A drone's two-stroke engine has no starter of its own. The crew presses the rubber cup of a hand-held electric starter onto the crank's front end and turns it clockwise. The piece that takes the cup also holds the flywheel on the crank.

- Crank: right-hand M8 thread, standing 9 mm out of the flywheel's flat face, which is 34 mm in diameter.
- A guard's front lies 10 mm before that face, with a 37 mm hole; the cup must grip in front of it.
- Starter cup: takes cones of 25 to 40 mm.
- Speed: up to 13,000 rpm, with jerks from each firing.
- It must come off from the front with a hand tool.
- 60 a year.

Since the starter turns clockwise and the thread is right-handed, every start tightens this nut. The firing jerks could still work it loose, so thread locker goes on the M8.

It is turned from 7075 bar, which adds little spinning mass, and hard anodised against wear by the cup. The body is 34 mm in diameter, like the flywheel's face, and passes the guard with 1.5 mm to spare. It runs straight for 11 mm, past the guard, then tapers to 30 mm over the last 8, so the whole taper is free for the cup.

The thread is 10 mm deep and takes all 9 mm of the crank's. Flats would cut the rubber, so two holes, 4 mm wide and 5 deep, sit 22 mm apart in the front for a pin spanner.

The part in OpenSCAD (millimetres):

```openscad
// Starter cone. The keyed flywheel's nut. An outside starter's rubber cup turns it clockwise, which tightens it; thread locker holds it against the firing jerks.

$fn = 96;

SIDES = [-1, 1];
THREAD_D = 8;
PITCH = 1.25;
CONE_D = 34;
CONE_TIP_D = 30;
CONE_L = 19;
CONE_TAPER_L = 8;
CONE_TAP = 10;
CONE_PIN_D = 4;  // for a pin spanner
CONE_PIN_L = 5;
CONE_PIN_X = 11;
eps = 0.01;

// The room of a blind thread from z = 0 down: the thread, then its core hole and the drill's point.
module tapped(d, depth) {
    core = (d - PITCH) / 2;
    end = depth + 3 * PITCH;
    rotate_extrude()
        polygon([
            [0, eps], [0, -end - 0.36 * core], [core, -end],
            [core, -depth], [d / 2, -depth], [d / 2, eps]
        ]);
}

// A pin spanner's hole from z = 0 down, with the drill's point.
module pin_hole() {
    r = CONE_PIN_D / 2;
    rotate_extrude()
        polygon([[0, eps], [0, -CONE_PIN_L - 0.6 * r], [r, -CONE_PIN_L], [r, eps]]);
}

module cone() {
    difference() {
        rotate_extrude()
            polygon([
                [0, 0], [CONE_D / 2, 0], [CONE_D / 2, CONE_L - CONE_TAPER_L],
                [CONE_TIP_D / 2, CONE_L], [0, CONE_L]
            ]);
        rotate([180, 0, 0])
            tapped(THREAD_D, CONE_TAP);
        for (s = SIDES)
            translate([s * CONE_PIN_X, 0, CONE_L])
                pin_hole();
    }
}

cone();
```
